Two of these form the long sides of a 545 x 1060 mm roof-mounted solar panel, at most 40 mm deep. Dimensions run from the outer edge, the front face and the rail's ends.

- Laminate: 4.7 mm thick, front 1.6 mm behind the face, edge 2.5 mm in, bedded in silicone. Cells start 19.5 mm in.
- Short rails: same section, meeting each end at 45°.
- Corner keys, bare aluminium: 1.2 to 39.2 mm from each end, 8.1 to 33 mm behind the face, starting 1.2 mm in. Springy ribs make them 6.68 mm thick. A notch 32.2 mm from the end has its floor 5.68 mm from the key's outer face.
- Brackets: 700 mm apart, M6 or M8 bolts, socket-tightened.

Wind of 2400 Pa, either way, gives 0.0024 x 545 / 2 = 0.65 N/mm. One earth point must serve the whole frame. Trapped water must drain. Salt air, -40 to +85 °C, 20 years. 40,000 a year.

One constant section can hold the laminate, keys and bolts, so I extrude 6063-T6, mitre it and anodise it against salt.

The 5.5 mm groove leaves 0.4 mm of silicone on each face of the laminate. The 9.5 mm lip covers 7 mm of glass and clears the cells. Behind it come a 9 mm hollow web for the keys and a 28 x 1.8 mm flange. At 35 mm depth, 0.65 x (700²/8 - 180²/2) = 29,300 N·mm on about 910 mm³ at the earth hole is 32 MPa.

The 9 x 14 mm slots sit 10.5 mm from the web, for a socket. If 40 mm of flange shares a bolt's 347 N, it sees 347 x 10.5 / (40 x 1.8²/6) = 169 MPa, about yield, so it needs testing with washers.

Holes are milled after anodising, which leaves the earth hole bare. Drains 60 mm from the ends clear the keys. The web's inner wall is punched 1 mm inward, into each key's notch, to clamp it and break through the anodising.

The part in OpenSCAD (millimetres):

```openscad
// Long rail. x runs along it from mid-length, y inward from the outer edge, z back from the front face.

$fn = 96;
eps = 0.01;

HEIGHT = 1060;
FACE = 9.5;
// the rails' section
DEPTH = 35;
WALL = 1.2;
WEB = 9;
FLANGE = 28;
FLANGE_T = 1.8;
RAIL_R = 0.4;
// for four M8 or M6 bolts at 506 x 700, with room for a socket
SLOT_L = 14;
SLOT_W = 9;
SLOT_IN = 19.5;
SLOT_SPAN = 700;
// earth and drain holes
HOLE_D = 4;
DRAIN_IN = 60;
TROUGH_DRAIN = 11.5;
// the chamber's wall is punched into a notch in the key's head
CRIMP = 1;
CRIMP_L = 2.5;
CRIMP_H = 12;
CRIMP_AT = 31;
// front and rear: the encapsulant
GLASS_T = 3.2;
FRONT_T = 0.45;
CELL_T = 0.15;
REAR_T = 0.6;
BACK_T = 0.3;
BED = 0.4;
GLASS_Z = WALL + BED;
CELL_Z = GLASS_Z + GLASS_T + FRONT_T;
MASK_Z = CELL_Z + CELL_T;
SHEET_Z = MASK_Z + REAR_T;
BACK_Z = SHEET_Z + BACK_T;
SHELF_Z = BACK_Z + BED;
CHAMBER_W = WEB - 2 * WALL;
CHAMBER_H = DEPTH - FLANGE_T - SHELF_Z - WALL;

// Inward from the outer edge, and back from the face: lip, groove, chamber, flange.
module rail_section() {
    offset(r = RAIL_R) offset(r = -2 * RAIL_R) offset(delta = RAIL_R)
        difference() {
            polygon([
                [0, 0], [FACE, 0], [FACE, WALL], [WALL, WALL], [WALL, SHELF_Z], [WEB, SHELF_Z],
                [WEB, DEPTH - FLANGE_T], [FLANGE, DEPTH - FLANGE_T], [FLANGE, DEPTH], [0, DEPTH]
            ]);
            translate([WALL, SHELF_Z + WALL])
                square([CHAMBER_W, CHAMBER_H]);
        }
}

// Near each end, one for the chamber and one for the trough between backsheet and flange.
module drain_holes(length) {
    for (side = [-1, 1], y = [WEB / 2, TROUGH_DRAIN])
        translate([side * (length / 2 - DRAIN_IN), y])
            circle(d = HOLE_D);
}

module slot() {
    hull()
        for (side = [-1, 1])
            translate([side * (SLOT_L - SLOT_W) / 2, 0])
                circle(d = SLOT_W);
}

module through_flange() {
    translate([0, 0, DEPTH - FLANGE_T - eps])
        linear_extrude(FLANGE_T + 2 * eps)
            children();
}

module make_rail(length) {
    difference() {
        intersection() {
            rotate([90, 0, 90])
                linear_extrude(length + 2, center = true)
                    rail_section();
            // mitres
            translate([0, 0, -1])
                linear_extrude(DEPTH + 2)
                    polygon([
                        [-length / 2 - 1, -1], [length / 2 + 1, -1],
                        [length / 2 - FLANGE - 1, FLANGE + 1], [-length / 2 + FLANGE + 1, FLANGE + 1]
                    ]);
        }
        through_flange() drain_holes(length);
    }
}

module make_slotted_rail() {
    difference() {
        make_rail(HEIGHT);
        through_flange()
            translate([0, SLOT_IN]) {
                circle(d = HOLE_D);  // earth
                for (side = [-1, 1])
                    translate([side * SLOT_SPAN / 2, 0])
                        slot();
            }
    }
}

// Tapers from its wide side at y towards the outer edge.
module crimps(length, y) {
    wide = CRIMP_L / 2 + CRIMP;
    for (side = [-1, 1])
        translate([side * (length / 2 - WALL - CRIMP_AT), y, SHELF_Z + WALL + CHAMBER_H / 2])
            linear_extrude(CRIMP_H, center = true)
                polygon([
                    [-CRIMP_L / 2, -CRIMP], [CRIMP_L / 2, -CRIMP],
                    [wide, 0], [wide, eps], [-wide, eps], [-wide, 0]
                ]);
}

difference() {
    union() {
        make_slotted_rail();
        crimps(HEIGHT, WEB - WALL);
    }
    crimps(HEIGHT, WEB);
}
```
